Above the floor of a small robot's turret sits a standard hobby servo, shaft down, and this part carries it and the buyer's controller board. The shaft is on the turning axis. The case is 40.4 × 19.8 mm with its middle 10.1 mm forward of the shaft, and its ears have four holes on 48 × 10 mm and a thin rib along the middle. Four pillars, 10 mm high with M3 threads, stand at 32 mm forward, ±13 mm, and 25 mm rearward, ±10 mm. The turret's walls are 59 mm apart inside; the rear is open. The servo can twist with 1.08 N·m. Controller boards differ in their hole patterns. Plan on 1,500 a year.

One flat plate can hold both servo and controller, so this is 2 mm 6061-T6, laser-cut, 109 × 44 mm. It passes between the walls and runs 69 mm behind the axis.

The servo drops from above into a 41 × 20.5 mm window, with 0.3 mm to spare at each end and 0.35 mm on each side. Notches at the window's ends take the ribs, so that the ears lie flat. The plate's four holes beneath them are tapped M4, which avoids nuts in the narrow space underneath. A stall loads each screw with about 1.08 / (4 × 0.0245) = 11 N.

Since the controller's pattern is unknown, the rear has two slots, 22 × 3 mm and 35 mm apart, and four 3.2 mm holes on 29 × 24 mm. Two windows between them save weight. The slots adjust only lengthwise: a board that fits neither them nor the four holes needs an adapter plate, screwed to the four holes.

CAD program (build123d, mm):

```python
"""Shelf. Holds the base servo; its slotted end takes the buyer's controller."""

import math
from build123d import *

T = 2.0
CORNER_R = 1.5
CLEAR = {2: 2.2, 3: 3.2, 4: 4.4}
SERVO_MID = 10.1
EAR_HOLES = (48, 10)  # standard-size servo mounting pattern; the plates are tapped M4
WINDOW = (41, 20.5)
RIB_NOTCH = (52, 2.2)
FRONT_POST, REAR_POST = (-32, 13), (25, 10)  # one pillar of each pair; forward is -x
POSTS = [(x, side * y) for x, y in (FRONT_POST, REAR_POST) for side in (-1, 1)]
SHELF_FRONT, SHELF_REAR, SHELF_W, SHELF_CLIP = -40, 69, 44, 3
SHELF_HOLES = [(x, y) for x in (35, 64) for y in (-12, 12)]
SHELF_SLOT_AT, SHELF_SLOT = (51, 17.5), (22, 3)
SHELF_WINDOWS = [(34, 10, 5), (54.5, 22, 12)]  # middle, length, width


def reach(origin, angle, point):
    """A point of a link that lies at origin, turned by angle."""
    c, s = math.cos(math.radians(angle)), math.sin(math.radians(angle))
    return (origin[0] + point[0] * c - point[1] * s, origin[1] + point[0] * s + point[1] * c)


def outline(nodes, corner=CORNER_R, sharp=()):
    """A face drawn counter-clockwise through corners (x, y) and tangent round the ends (x, y, radius)."""
    ring = [(*node, 0)[:3] for node in nodes]
    sides = []
    for a, b in zip(ring, ring[1:] + ring[:1]):
        heading = math.atan2(b[1] - a[1], b[0] - a[0]) + math.asin((a[2] - b[2]) / math.dist(a[:2], b[:2]))
        sides.append(math.degrees(heading) - 90)
    with BuildSketch(mode=Mode.PRIVATE) as face:
        with BuildLine():
            for k, (a, b) in enumerate(zip(ring, ring[1:] + ring[:1])):
                Line(reach(a, sides[k], (a[2], 0)), reach(b, sides[k], (b[2], 0)))
                if a[2]:
                    CenterArc(a[:2], a[2], sides[k - 1], (sides[k] - sides[k - 1]) % 360)
        make_face()
        corners = [node for node in nodes if len(node) == 2 and node not in sharp]
        fillet([v for v in face.vertices() if any(math.dist((v.X, v.Y), c) < 0.01 for c in corners)], corner)
    return face.sketch


def ear_holes(origin, angle):
    return [reach(origin, angle, (SERVO_MID + i * EAR_HOLES[0] / 2, j * EAR_HOLES[1] / 2)) for i in (-1, 1) for j in (-1, 1)]


def servo_window(origin, angle):
    """The opening for a standard servo, with notches for the ribs on its ears."""
    with BuildSketch(mode=Mode.PRIVATE) as window:
        with Locations(Location(reach(origin, angle, (SERVO_MID, 0)), angle)):
            RectangleRounded(*WINDOW, 0.8)
            SlotOverall(*RIB_NOTCH)
    return window.sketch


def holes(points, d):
    """Through holes, square to the sheet."""
    with Locations(*points):
        Hole(d / 2)


y, c = SHELF_W / 2, SHELF_CLIP
edge = [(SHELF_FRONT, c - y), (SHELF_FRONT + c, -y), (SHELF_REAR - c, -y), (SHELF_REAR, c - y)]
with BuildPart() as shelf:
    with BuildSketch():
        add(outline(edge + [(u, -v) for u, v in reversed(edge)], 1))
        add(servo_window((0, 0), 180), mode=Mode.SUBTRACT)
        with Locations(SHELF_SLOT_AT, (SHELF_SLOT_AT[0], -SHELF_SLOT_AT[1])):
            SlotOverall(*SHELF_SLOT, mode=Mode.SUBTRACT)
        for middle, length, width in SHELF_WINDOWS:
            with Locations((middle, 0)):
                RectangleRounded(length, width, CORNER_R, mode=Mode.SUBTRACT)
    extrude(amount=T)
    holes(POSTS + SHELF_HOLES, CLEAR[3])
    holes(ear_holes((0, 0), 180), 4)

result = shelf.part
```
